- Joins a side beam of a spraying drone to the box-shaped frame at its nose.
- Datum: the arms' hinge line, midway between the frame's two decks; y runs toward the tail.
- Decks: inner faces 70 mm apart. Each has clearance holes for M5 screws at y = 5 and -13, and a 6 mm dowel at y = -4.
- Beam: box section, 20 x 45 mm inside. It starts 36 mm from the datum and slopes down 17.5° toward the tail.
- Two M5 leg bolts cross the beam 61.9 and 66.1 mm from the datum along its slope, 13.8 mm below and above its centre line.
- A 9.5 mm power lead and a 1.8 mm coax run from the frame into the beam.
- Load: 560 N upward, 506 mm ahead of the datum.
- Outdoors, with rain and farm chemicals.
- 2,000 a year.

The bracket has to turn a 17.5° corner, carry bending and let leads through. I mill it from 6061-T6 flat bar as one profile, 19.6 mm thick, which leaves 0.2 mm a side in the beam.

Two 10 mm tongues lie against the decks, with an open fork between them for the leads. Each is tapped M5 twice and reamed for a press-fit dowel, so the dowels place the two decks on each other. The fork's inner corners have a 5.5 mm radius, which an ordinary end mill leaves.

The spigot is 44.7 mm tall and enters the beam by 52 mm, so both leg bolts pass through it and pin the joint. At those bolts the bending is about 560 N × 0.57 m = 319 N m. With the holes taken off, the section has about 4,670 mm³, giving some 70 MPa. The neck between the upper tongue and the spigot works harder. The decks push and pull on the tongues with about 560 N × 0.50 m / 0.07 m = 4,000 N. The neck is 8.6 mm thick and its middle lies 10.7 mm below the upper deck, so it sees up to 43 N m on 242 mm³, or about 180 MPa. 6061-T6 yields at 240 MPa or more, so it holds, with a margin of only about 1.3. A 15 mm bore along the spigot takes the leads.

The model, in FreeCAD:

```python
"""Front beam bracket."""

import math
import FreeCAD as App
import Part
from FreeCAD import Vector

FRAME_PITCH, FOLD_PITCH = 11, 6.5
HINGE_Y = 294
BEAM_W = 25
BEAM_H = 50
BEAM_WALL = 2.5
BEAM_REACH = HINGE_Y / math.cos(math.radians(FRAME_PITCH))
BEAM_KINK = FRAME_PITCH + FOLD_PITCH
LEAD_IN = 0.5
DECK_Z = 35
FRAME_DOWEL = (6, 20)
BEAM_X = 170
BRACKET_BOLTS, BRACKET_DOWEL = [(BEAM_X, 5), (BEAM_X, -13)], (BEAM_X, -4)
SPIGOT_END, TONGUE_T, TONGUE_END, LEAD_BORE = 88, 10, -21, 15
LEG_Y = 235.5
LEG_RAKE = -8.5
FORK_BOLTS = (-14, 14)
X, Y, Z = Vector(1, 0, 0), Vector(0, 1, 0), Vector(0, 0, 1)
BRACKET_HALF = BEAM_W / 2 - BEAM_WALL - 0.2

# The beam's direction (y) as its bracket sees it.
spigot = App.Rotation(X, -BEAM_KINK)


def hole(at, along, d, depth):
    return Part.makeCylinder(d / 2, depth, at, along)


def reamed(at, along, d, depth, chamfer):
    r, countersink = d / 2, round(d + 2 * chamfer, 1) / 2
    return [hole(at, along, d, depth), Part.makeCone(countersink, r, countersink - r, at, along)]


def bracket_body():
    """Two tongues that lie between the decks, and a spigot for the beam."""
    h, slope, inner = BEAM_H / 2 - BEAM_WALL - 0.15, spigot.multVec(Y), DECK_Z - TONGUE_T
    tip = [spigot.multVec(Vector(0, SPIGOT_END, z)) for z in (-h, h)]
    tip = [(p.y, p.z) for p in tip]
    root = [(26, z - (y - 26) * slope.z / slope.y) for y, z in tip]
    outline = [(TONGUE_END, -DECK_Z), (15, -DECK_Z), root[0], *tip, root[1], (15, DECK_Z), (TONGUE_END, DECK_Z),
               (TONGUE_END, inner), (13, inner), (13, -inner), (TONGUE_END, -inner)]
    points = [Vector(-BRACKET_HALF, y, z) for y, z in outline]
    body = Part.Face(Part.makePolygon(points + points[:1])).extrude(X * (2 * BRACKET_HALF))
    for radius, chosen in [(5.5, lambda y: abs(y - 13) < 0.01),
                           (4, lambda y: y > 60),
                           (7, lambda y: abs(y - 26) < 0.01)]:
        edges = [e for e in body.Edges if e.BoundBox.XLength > BRACKET_HALF and chosen(e.CenterOfMass.y)]
        body = body.makeFillet(radius, edges)
    return body


def bracket_holes():
    leg = App.Rotation(X, LEG_RAKE)
    bolts = [spigot.multVec(Vector(0, BEAM_REACH - LEG_Y, 0) + leg.multVec(Vector(0, 0, z))) for z in FORK_BOLTS]
    holes = [hole(spigot.multVec(Vector(0, SPIGOT_END, 0)), spigot.multVec(Vector(0, -1, 0)), LEAD_BORE, SPIGOT_END - 10)]
    for p in bolts:
        holes.append(hole(Vector(BEAM_W / 2 - BEAM_WALL, p.y, p.z), Vector(-1, 0, 0), 5.2, BEAM_W - 3))
    for s in (1, -1):
        for _, y in BRACKET_BOLTS:
            holes.append(hole(Vector(0, y, s * DECK_Z), Z * -s, 5, TONGUE_T + 2))
        holes += reamed(Vector(0, BRACKET_DOWEL[1], s * DECK_Z), Z * -s, FRAME_DOWEL[0] - 0.03, TONGUE_T + 2, LEAD_IN)
    return holes


bracket = bracket_body()
for tool in bracket_holes():
    bracket = bracket.cut(tool)

result = bracket
Part.show(result)
```
